The front cap of a stopper cylinder guides a 12 mm pin that pallets strike. Take the barrel's front end as datum: the blow, 1,370 N, lands 34 mm ahead, and a ring on the piston supports the pin 21.5 mm behind. The cap holds a 12 × 14 × 12 mm bush and a 12 × 15.5 × 4 mm snap-in seal with a 16.3 mm bead. It enters the 20 H9 bore with a 17 × 1.5 mm O-ring, and the piston lands on it 5.5 mm inside. Air up to 10 bar comes in by an M5 fitting on one side and must reach the bore. Two M8 × 1 screws, heads 10.5 × 6.8 mm, hold it on one diagonal of a 22 mm square; M5 mounting threads take the other. A bracket with an 18 H8 hole bolts on in front. Nothing may pass 26 mm ahead of the datum, where the lowered pin ends. We make 5,000 a year.

The nearer the bush is to the pallet, the less it carries, so the 18 d9 collar that centres the bracket also holds the bush. It rises 12.5 mm from an 11.5 mm plate and ends 24 mm ahead of the datum. The bush sits at 7 to 19 mm, pressed from inside against a 1 mm shoulder; the seal snaps into an open seat in front. The blow puts 2,080 N on the bush. Taken 3.5 mm above the collar's root, it bends the 17.9/14 mm tube to about 20 MPa. At the seal's snap groove, 0.8 mm of wall is left.

Air enters behind the bush, so its seat stays whole, and flows through a 14.6 mm bore round the pin. The bush passes that bore freely on its way in.

The cap is 6061-T6, sawn off a plain profile. Spigot and bush seat are turned in one clamping, which keeps the pin in line with the bore.

CAD program (build123d, mm):

```python
"""Front cap. From the face that bears on the barrel, at z = 0."""

import math
from build123d import *

BORE = 20  # H9
SIDE = 35.5
FRONT_SIDE = 36.5
ROLL_R = 12  # the upper and lower faces roll off to the sides from above the corner holes
EDGE_R = 0.8
FRONT_T = 11.5
BREAK = 0.2  # broken edges
LEAD = 0.4  # lead-in chamfers
SEAL_LEAD = 0.7  # length of a 30 degree lead-in that a seal passes
HOLE_PITCH = 22
M5, M5_PITCH = 5, 0.8
MOUNT_BORE_D, MOUNT_BORE_DEPTH = 9, 5
FLOOR_R = 0.4  # blends the floors of the counterbores into their walls
COLLAR_SIZE, COLLAR_H = 18, 12.5  # centres the cylinder in an H8 hole of its bracket, and carries the bush close to the pallet
COLLAR_D = COLLAR_SIZE - 0.07  # d9: under size even when anodised and with the bush pressed in
REAR_SCREWS = [(s * HOLE_PITCH / 2, -s * HOLE_PITCH / 2) for s in (1, -1)]
FRONT_SCREWS = [(-x, y) for x, y in REAR_SCREWS]  # the other diagonal
SEAT_D = 11.5
SEAT_DEPTH = 7
CLEARANCE_D = 8.6
SPIGOT_D = BORE - 0.05
FRONT_SPIGOT_L = 5.5
ORING_GROOVE_D, ORING_GROOVE_W = 17.6, 2  # squeezes the cord by a fifth
ORING_AT = 1.9  # middle of the groove, from the barrel's end
PORT_AT = 6  # behind the plate's front face
PORT_THREAD, PORT_DRILLED = 6.5, 8
PASSAGE_D = 2
DRILL_POINT = 140
AIRWAY_D = 14.6  # the ring-shaped way along the pin, from the port to the chamber
BUSH_OD = 14
BUSH_L = 12
BUSH_LEAD = 0.6
WEB_D, WEB_T = 12.5, 1  # the shoulder between bush and seal
PIN_SEAL_OD, PIN_SEAL_H = 15.5, 4
SNAP_D, SNAP_W, SNAP_AT = 16.3, 0.7, 3  # bead and groove, and their front flank above the seat's floor
M5_CORE = M5 - M5_PITCH
FRONT_TOP = FRONT_T + COLLAR_H
PIN_SEAL_FROM = FRONT_TOP - PIN_SEAL_H
BUSH_END = PIN_SEAL_FROM - WEB_T
BUSH_FROM = BUSH_END - BUSH_L
FRONT_PASSAGE = (FRONT_SIDE - AIRWAY_D + PASSAGE_D) / 2


def half_section(points):
    """A sketch through (radius, z) points, to be revolved about z."""
    with BuildSketch(Plane.XZ) as section:
        with BuildLine():
            Polyline(*points, close=True)
        make_face()
    return section.sketch


def cone_depth(d):
    """Length of a drill's point."""
    return d / 2 / math.tan(math.radians(DRILL_POINT / 2))


def circles(part, radius, z):
    """The round edges of that radius at that height."""
    return [e for e in part.edges().filter_by(GeomType.CIRCLE) if abs(e.radius - radius) < 1e-3 and abs(e.arc_center.Z - z) < 1e-3]


def outline(side):
    """The square with rolled-off corners that barrel and caps share."""
    half, flat = side / 2, HOLE_PITCH / 2
    radius = ROLL_R + (side - SIDE) / 2
    shoulder = half - radius + math.sqrt(radius**2 - (half - flat) ** 2)
    with BuildSketch() as section:
        with BuildLine():
            Line((0, half), (flat, half))
            RadiusArc((flat, half), (half, shoulder), radius)
            Line((half, shoulder), (half, 0))
            mirror(about=Plane.YZ)
            mirror(about=Plane.XZ)
        make_face()
        fillet([v for v in section.vertices() if abs(abs(v.Y) - shoulder) < 1e-3], EDGE_R)
    return section.sketch


def spigot(root, way, length):
    """(radius, z) along a cap's spigot, from its root over the O-ring groove to its tip."""
    r, floor = SPIGOT_D / 2, ORING_GROOVE_D / 2
    near, far = ORING_AT - ORING_GROOVE_W / 2, ORING_AT + ORING_GROOVE_W / 2
    points = [(r, 0), (r, near), (floor, near), (floor, far), (r, far), (r, length - LEAD), (r - LEAD, length)]
    return [(radius, root + way * z) for radius, z in points]


def snap_bead(floor):
    """(radius, z) along the pin seal's bead, and its groove: a ramp behind, a square flank in front."""
    seat, snap, flank = PIN_SEAL_OD / 2, SNAP_D / 2, floor + SNAP_AT
    return [(seat, flank - SNAP_W - SEAL_LEAD), (snap, flank - SNAP_W), (snap, flank), (seat, flank)]


def bush_seat():
    """(radius, z) through the front cap, from the spigot's tip along the air way and the bush's seat to its shoulder."""
    airway, seat, mouth = AIRWAY_D / 2, BUSH_OD / 2, BUSH_FROM + BUSH_LEAD
    return [(airway + BREAK, -FRONT_SPIGOT_L), (airway, BREAK - FRONT_SPIGOT_L), (airway, mouth - 2 * LEAD), (seat, mouth), (seat, BUSH_END), (WEB_D / 2, BUSH_END)]


def screw_seat(thickness):
    """The seat and clearance hole of a hollow screw, down from z = 0."""
    seat, clearance = SEAT_D / 2, CLEARANCE_D / 2
    with BuildPart() as hole:
        revolve(half_section([(0, 0), (seat + BREAK, 0), (seat, -BREAK), (seat, -SEAT_DEPTH), (clearance, -SEAT_DEPTH), (clearance, -thickness), (0, -thickness)]), Axis.Z)
    return hole.part


def recess(d, depth):
    """A round recess with a broken mouth and a blended floor, down from z = 0."""
    with BuildPart() as hole:
        revolve(half_section([(0, 0), (d / 2 + BREAK, 0), (d / 2, -BREAK), (d / 2, -depth), (0, -depth)]), Axis.Z)
        fillet(circles(hole, d / 2, -depth), FLOOR_R)
    return hole.part


def mounting_hole(thickness):
    """A counterbore over a countersunk M5 thread, down from z = 0."""
    r, floor = M5 / 2, -MOUNT_BORE_DEPTH
    with BuildPart() as hole:
        add(recess(MOUNT_BORE_D, MOUNT_BORE_DEPTH))
        revolve(half_section([(0, floor), (r + BREAK, floor), (r, floor - BREAK), (r, -thickness), (0, -thickness)]), Axis.Z)
    return hole.part


def port(depth):
    """An M5 port with its passage, down from z = 0."""
    point = PORT_DRILLED + cone_depth(M5_CORE - PASSAGE_D)
    with BuildPart() as hole:
        revolve(half_section([
            (0, 0), (M5 / 2, 0), (M5 / 2, -PORT_THREAD),
            (M5_CORE / 2, -PORT_THREAD), (M5_CORE / 2, -PORT_DRILLED), (PASSAGE_D / 2, -point), (PASSAGE_D / 2, -depth),
            (0, -depth - cone_depth(PASSAGE_D))]), Axis.Z)
    return hole.part


collar, seal = COLLAR_D / 2, PIN_SEAL_OD / 2
inner = -FRONT_SPIGOT_L
with BuildPart() as cap:
    extrude(outline(FRONT_SIDE), FRONT_T, dir=(0, 0, 1))
    revolve(half_section([(0, 0), *spigot(0, -1, FRONT_SPIGOT_L), (0, inner)]), Axis.Z)
    revolve(half_section([(0, FRONT_T), (collar, FRONT_T), (collar, FRONT_TOP - LEAD), (collar - LEAD, FRONT_TOP), (0, FRONT_TOP)]), Axis.Z)
    revolve(half_section([
        (0, inner), *bush_seat(), (WEB_D / 2, PIN_SEAL_FROM), (seal, PIN_SEAL_FROM), *snap_bead(PIN_SEAL_FROM),
        (seal, FRONT_TOP - SEAL_LEAD), (seal + LEAD, FRONT_TOP), (0, FRONT_TOP)]), Axis.Z, mode=Mode.SUBTRACT)
    with Locations([(x, y, FRONT_T) for x, y in FRONT_SCREWS]):
        add(screw_seat(FRONT_T), mode=Mode.SUBTRACT)
    with Locations([(x, y, FRONT_T) for x, y in REAR_SCREWS]):
        add(mounting_hole(FRONT_T), mode=Mode.SUBTRACT)
    with Locations(Location((-FRONT_SIDE / 2, 0, FRONT_T - PORT_AT), (0, -90, 0))):
        add(port(FRONT_PASSAGE), mode=Mode.SUBTRACT)

result = cap.part
```
